In a desk robot arm, this lever passes a servo's torque, 1.07 N m in use and 3.2 N m at stall, to a rod whose pivot lies 55 mm from the shaft. Measured from the face of the servo's 20 mm horn, four screw heads of 5.42 to 5.45 mm stand 3 mm high on a 14 mm circle and do the driving, a 5.7 mm centre screw head stands 1.65 mm high, and a fixed 6 mm steel axle, on which the lever runs, begins at 6 mm. The rod's brass sleeve seats at 8.5 mm with a 6.04 mm spigot 2.5 mm long and an M4 screw, the rod pulls in the plane at 12 mm, the next piece on the axle begins at 14.75 mm, and the horn must not be loaded along its axis; 30 a year.

The rod pulls beside the lever, not in its plane, and that decides the bore. The plate lies from 0.5 to 8.5 mm off the horn, so it would cover only 2.5 mm of axle and tip. A 14 mm boss, 6 mm long, carries the 6.05 mm bore on to 14.5 mm, and the bearing length then straddles the rod's plane.

It is printed flat in PLA, boss upward. The bore, the sleeve's seat and the four driving holes are reamed. These are 5.40 mm, so every head is tight, and 3.5 mm deep, so none touches bottom and the 0.5 mm gap to the horn stays free.

The hub is 25 mm across, the arm 13 mm wide. A slot from 25 to 44 mm splits the arm into two leaves of 2.75 mm. At stall, with the rod square to the lever, its 58 N bends them with 58 × 30 / 155 = 11 MPa.

The part in FreeCAD (millimetres):

```python
"""Crank: the lever, which turns about the y axis. The horn's face lies at y = -29; the brief's distances count from there toward +y."""

import FreeCAD as App
import Part
from FreeCAD import Vector
from math import cos, radians, sin, sqrt

CRANK_L = 55
LEAD_IN = 0.4
GAP = 0.5  # between links that pass each other
RUN, TIGHT = 0.05, 0.05  # play of a reamed eye on its sleeve or axle; interference of what is pressed into a print
M4_HOLE = 4.4
M4_WASHER_T = 0.8
EYE_D = 6
COLLAR_T = 0.7
SPIGOT_SEAT = 3.5
HORN_PCD = 14
HORN_FACE = 15
DRIVE_HEAD_H = 3
DRIVE_HEAD_D = 5.45  # these heads are gauged to +0 / -0.03, out of the 5.32 to 5.5 that ISO 4762 allows
DRIVE_HOLE = DRIVE_HEAD_D - TIGHT
UPRIGHT_Y = 44
AXLE_D = 6
AXLE_BOSS_R = 7
AXLE_HOLE = AXLE_D + RUN
FOREARM_T = 10
CHEEK_T = 6
ROD_T = 5
EYE_SLEEVE_L = COLLAR_T + ROD_T + GAP
ROD_BAY = EYE_SLEEVE_L + M4_WASHER_T
INNER_Y = FOREARM_T / 2 + GAP
NEAR_CHEEK_Y = -INNER_Y - CHEEK_T
TAIL_Y = NEAR_CHEEK_Y - 2
CRANK_Y = TAIL_Y - ROD_BAY
HORN_Y = UPRIGHT_Y - HORN_FACE
DRIVE_Y = HORN_Y - GAP
CRANK_W, CRANK_HUB_R, CRANK_END_R, CRANK_SLOT_X, CRANK_SLOT_W = 13, 12.5, 7.5, (25, 44), 2.5
CRANK_FILLET_R = 10
CRANK_BOSS_L = 6  # lengthens its bore
Y = Vector(0, 1, 0)


def polar(r, angle):
    return (r * cos(radians(angle)), r * sin(radians(angle)))


HORN_HOLES = [polar(HORN_PCD / 2, 90 * k) for k in range(4)]


def rims(edges, d, y):
    """The circular edges of that diameter at y."""
    return [e for e in edges if isinstance(e.Curve, Part.Circle)
            and abs(2 * e.Curve.Radius - d) < 1e-4 and abs(e.Curve.Center.y - y) < 1e-4]


def drilled(d, depth, start):
    """A blind hole toward +y that ends in the drill's point."""
    hole = Part.makeCylinder(d / 2, depth, start, Y)
    return hole.fuse(Part.makeCone(d / 2, 0, 0.3 * d, start + Y * depth, Y))


def blend(x, r, side):
    """The fillet from the round end at x to the lever's upper edge: its points on the round, midway and on the edge."""
    rise = CRANK_W / 2 + CRANK_FILLET_R
    middle = Vector(x, CRANK_Y, 0)
    centre = Vector(x + side * sqrt((r + CRANK_FILLET_R) ** 2 - rise ** 2), CRANK_Y, rise)
    on_round = middle + (centre - middle) * (r / (r + CRANK_FILLET_R))
    on_edge = centre - Vector(0, 0, CRANK_FILLET_R)
    inward = (on_round - centre) + (on_edge - centre)
    inward.normalize()
    return on_round, centre + inward * CRANK_FILLET_R, on_edge


hub = blend(0, CRANK_HUB_R, 1)
end = blend(CRANK_L, CRANK_END_R, -1)
hub_low = [Vector(p.x, p.y, -p.z) for p in hub]
end_low = [Vector(p.x, p.y, -p.z) for p in end]
outline = Part.Wire([
    Part.Arc(hub[0], hub[1], hub[2]).toShape(),
    Part.LineSegment(hub[2], end[2]).toShape(),
    Part.Arc(end[2], end[1], end[0]).toShape(),
    Part.Arc(end[0], Vector(CRANK_L + CRANK_END_R, CRANK_Y, 0), end_low[0]).toShape(),
    Part.Arc(end_low[0], end_low[1], end_low[2]).toShape(),
    Part.LineSegment(end_low[2], hub_low[2]).toShape(),
    Part.Arc(hub_low[2], hub_low[1], hub_low[0]).toShape(),
    Part.Arc(hub_low[0], Vector(-CRANK_HUB_R, CRANK_Y, 0), hub[0]).toShape(),
])
crank = Part.Face(outline).extrude(Vector(0, -(DRIVE_Y + CRANK_Y), 0))
boss = Part.makeCylinder(AXLE_BOSS_R, CRANK_BOSS_L, Vector(0, CRANK_Y, 0), Y)
crank = crank.fuse(boss).removeSplitter()

slot = Part.makeBox(
    CRANK_SLOT_X[1] - CRANK_SLOT_X[0], CRANK_SLOT_W, 2 * CRANK_HUB_R,
    Vector(CRANK_SLOT_X[0], (CRANK_Y - DRIVE_Y - CRANK_SLOT_W) / 2, -CRANK_HUB_R),
)
crank = crank.cut(slot)
crank = crank.cut(Part.makeCylinder(AXLE_HOLE / 2, DRIVE_Y + CRANK_Y + CRANK_BOSS_L + 2, Vector(0, -DRIVE_Y - 1, 0), Y))
for x, z in HORN_HOLES:
    crank = crank.cut(drilled(DRIVE_HOLE, DRIVE_HEAD_H + GAP, Vector(x, -DRIVE_Y, z)))  # for the horn's driving pins
crank = crank.cut(Part.makeCylinder(M4_HOLE / 2, DRIVE_Y + CRANK_Y + 2, Vector(CRANK_L, -DRIVE_Y - 1, 0), Y))
crank = crank.cut(Part.makeCylinder(EYE_D / 2, SPIGOT_SEAT, Vector(CRANK_L, CRANK_Y - SPIGOT_SEAT, 0), Y))
crank = crank.removeSplitter()

crank = crank.makeChamfer(LEAD_IN, [
    *rims(crank.Edges, DRIVE_HOLE, -DRIVE_Y),
    *rims(crank.Edges, AXLE_HOLE, CRANK_Y + CRANK_BOSS_L),
    *rims(crank.Edges, EYE_D, CRANK_Y),
])

result = crank
Part.show(result)
```
